The lid of an outdoor robot is screwed down on a flanged body and must keep out spray (IP54). Design the seal. Zero is the middle of the lid.

- Seat: a flat frame, level all round. Its inner edge is at x ±333 and y ±182; outside, bends begin at x ±359 and y ±209, and the body ends at x ±366.
- Two cross members, level with the seat, have flat tops from x ±121 to ±134 and help to carry the lid.
- Screws: twelve. Ten at y ±197, x 0, ±175 and ±350; two at y 0, x ±350. At each, a nut head 13 across and 1.5 high stops the lid.
- The lid comes off for service and goes back on the same seal.
- 120 a year.

The nut heads fix the closed gap at 1.5 mm, so the seal must be soft enough to close that far under a thin lid. Closed-cell EPDM foam of 2.1 mm is squeezed by 29%: enough to seal, and gentle enough to spring back after the lid has been off.

It is one piece, 726 x 418 mm, because joints at the corners would be the first places to leak. The frame is 25 wide; at the two ends its outermost 4 mm run out over the bend and don't seal. Holes of 14 mm clear the nut heads and still leave at least 5 mm of foam on their inner side, so water can't pass round a head into the body.

Two bars, 13 mm wide, lie on the cross members. They don't seal anything; they fill the gap there, so that the lid is supported and doesn't drum.

A laser cuts it from self-adhesive sheet. The glue holds it to the body when the lid is lifted.

The model, in CadQuery:

```python
"""Deck gasket. Foam on the flanges and cross members, drawn at its free thickness."""

import cadquery as cq

SHEET, BEND = 3.04, 3.8
ROUND = SHEET + BEND
DECK_SCREW_X = (-350, -175, 0, 175, 350)
DECK_SCREW_Y = 197
SIDE_SCREWS = [(x, side * DECK_SCREW_Y) for side in (-1, 1) for x in DECK_SCREW_X]
END_SCREWS = [(DECK_SCREW_X[0], 0), (DECK_SCREW_X[-1], 0)]
DECK_SCREWS = SIDE_SCREWS + END_SCREWS
BODY_L = 732
BODY_W = 432
CROSS_X, CROSS_FLANGE = 114, 20
FOAM, GASKET_HOLE, GASKET_W = 2.1, 14, 25
TUB_L = BODY_L - 2 * SHEET


def oblong(length, width, radius, x=0):
    """A sheet of foam with rounded corners."""
    return cq.Workplane("XY").center(x, 0).rect(length, width).extrude(FOAM).edges("|Z").fillet(radius)


GASKET_L, GASKET_SPAN = TUB_L, BODY_W - 2 * ROUND
GASKET_EDGES = [-GASKET_L / 2 + GASKET_W, -CROSS_X - CROSS_FLANGE, -CROSS_X - ROUND, CROSS_X + ROUND, CROSS_X + CROSS_FLANGE, GASKET_L / 2 - GASKET_W]
GASKET_WINDOWS = [oblong(b - a, GASKET_SPAN - 2 * GASKET_W, 3, x=(a + b) / 2) for a, b in zip(GASKET_EDGES[::2], GASKET_EDGES[1::2])]

gasket = oblong(GASKET_L, GASKET_SPAN, 3)
for window in GASKET_WINDOWS:
    gasket = gasket.cut(window)
gasket = gasket.faces(">Z").workplane(origin=(0, 0, 0)).pushPoints(DECK_SCREWS).hole(GASKET_HOLE)

result = gasket
```
